Each side of a robot's forearm has a belt drive that must be closed against welding spatter. One cover shape has to fit both sides.

Origin on the mating plane at the wrist axis, x forward:
- The rim has straight sides and round ends of 41 mm radius, centred at x 0 and −253. A foam seal lies on it, with rings that fix the gap.
- M3 threads at x −197 and −49, each 37 mm above and below the middle, and at x −290 on the middle.
- A pulley at x 0, 25 mm across with its belt, stands 19.7 mm out of the plane. A 26 mm one at x −133.5 on one side, −204 on the other, stands 12.2 mm out.
- The forearm's centre line lies 58 mm behind the plane; nothing may reach beyond 100 mm from it.
- Hot spatter, knocks against workpieces, IP54.
- 800 a year.

Spatter and knocks rule out thin plastic, and a deep pressing would need dies. A sand casting in A356 suits the volume, with only the rim's face and the holes machined.

The flange follows the forearm's rim and is 4 mm thick, which takes five M3 screws. On it stands a hollow crown 26 mm high overall with a 3.5 mm wall. Inside it is 22.5 mm deep, so the tallest pulley has 2.8 mm of air.

The crown runs the full length, which covers either position of the second pulley. As the piece is symmetrical about its middle line, the same casting fits left and right.

Its top lies 58 + 26 = 84 mm from the forearm's centre line, well within 100. The sides slope by 8° so that the pattern draws easily, and a 6 mm round along the top edge lets the arm slide off a workpiece.

CAD program (FreeCAD, mm):

```python
"""Forearm cover."""

import math
import FreeCAD as App
import Part
from FreeCAD import Vector

STOCK = 3  # machining stock on castings
CLEARANCE = {3: 3.4, 4: 4.5, 5: 5.5, 6: 6.6, 8: 9, 10: 11, 12: 13.5, 16: 18}
X, Z = Vector(1, 0, 0), Vector(0, 0, 1)


def tapered_slot(circles, inset, z, height, taper):
    """A solid round two equal circles (u, v, r), left one first, narrowing upwards from z."""
    (left, v, r), (right, _, _) = circles
    low = r - inset
    high = low - height * math.tan(math.radians(taper))
    ends = []
    for u, turn in ((left, 90), (right, -90)):
        centre = Vector(u, v, z)
        ends.append(Part.makeCone(low, high, height, centre, Z, 180).rotated(centre, Z, turn))
    section = Part.makePolygon([
        Vector(left, v - low, z),
        Vector(left, v + low, z),
        Vector(left, v + high, z + height),
        Vector(left, v - high, z + height),
        Vector(left, v - low, z),
    ])
    middle = Part.Face(section).extrude(X * (right - left))
    return middle.multiFuse(ends).removeSplitter()


def edges_at(shape, z):
    return [e for e in shape.Edges if all(abs(p.Z - z) < 1e-4 for p in e.Vertexes)]


FORK_R = 41
FORK_REAR_CENTRE = -253
CHEEK_OUTLINE = [(FORK_REAR_CENTRE, 0, FORK_R), (0, 0, FORK_R)]
FORK_COVER_RIM, FORK_COVER_DEPTH, FORK_COVER_R, FORK_COVER_WALL = 4, 26, 32.5, 3.5
FORK_SCREW_AT = [(x, v * 37) for x in (-197, -49) for v in (-1, 1)] + [(FORK_REAR_CENTRE - 37, 0)]
FORK_COVER_CROWN = [(FORK_REAR_CENTRE, 0, FORK_COVER_R), (3, 0, FORK_COVER_R)]


def fork_cover_outer():
    rim = tapered_slot(CHEEK_OUTLINE, -0.2, -STOCK, STOCK + FORK_COVER_RIM, 3)
    crown = tapered_slot(FORK_COVER_CROWN, 0, FORK_COVER_RIM, FORK_COVER_DEPTH - FORK_COVER_RIM, 8)
    body = rim.fuse(crown).removeSplitter()
    body = body.makeFillet(6, edges_at(body, FORK_COVER_DEPTH))
    crown_foot = [e for e in edges_at(body, FORK_COVER_RIM)
                  if all(abs(p.Y) < FORK_COVER_R + 1 for p in e.Vertexes)]
    return body.makeFillet(2, crown_foot)


def fork_cover_room():
    height = STOCK + FORK_COVER_DEPTH - FORK_COVER_WALL
    room = tapered_slot(FORK_COVER_CROWN, FORK_COVER_WALL - 1, -STOCK, height, 8)
    return room.makeFillet(3, edges_at(room, height - STOCK))


cover = fork_cover_outer().cut(fork_cover_room())
below = Part.makeBox(400, 100, 10, Vector(-325, -50, -10))
cover = cover.cut(below)
screws = [Part.makeCylinder(CLEARANCE[3] / 2, FORK_COVER_RIM + 2, Vector(x, y, -1)) for x, y in FORK_SCREW_AT]
cover = cover.cut(screws)

result = cover.removeSplitter()
Part.show(result)
```
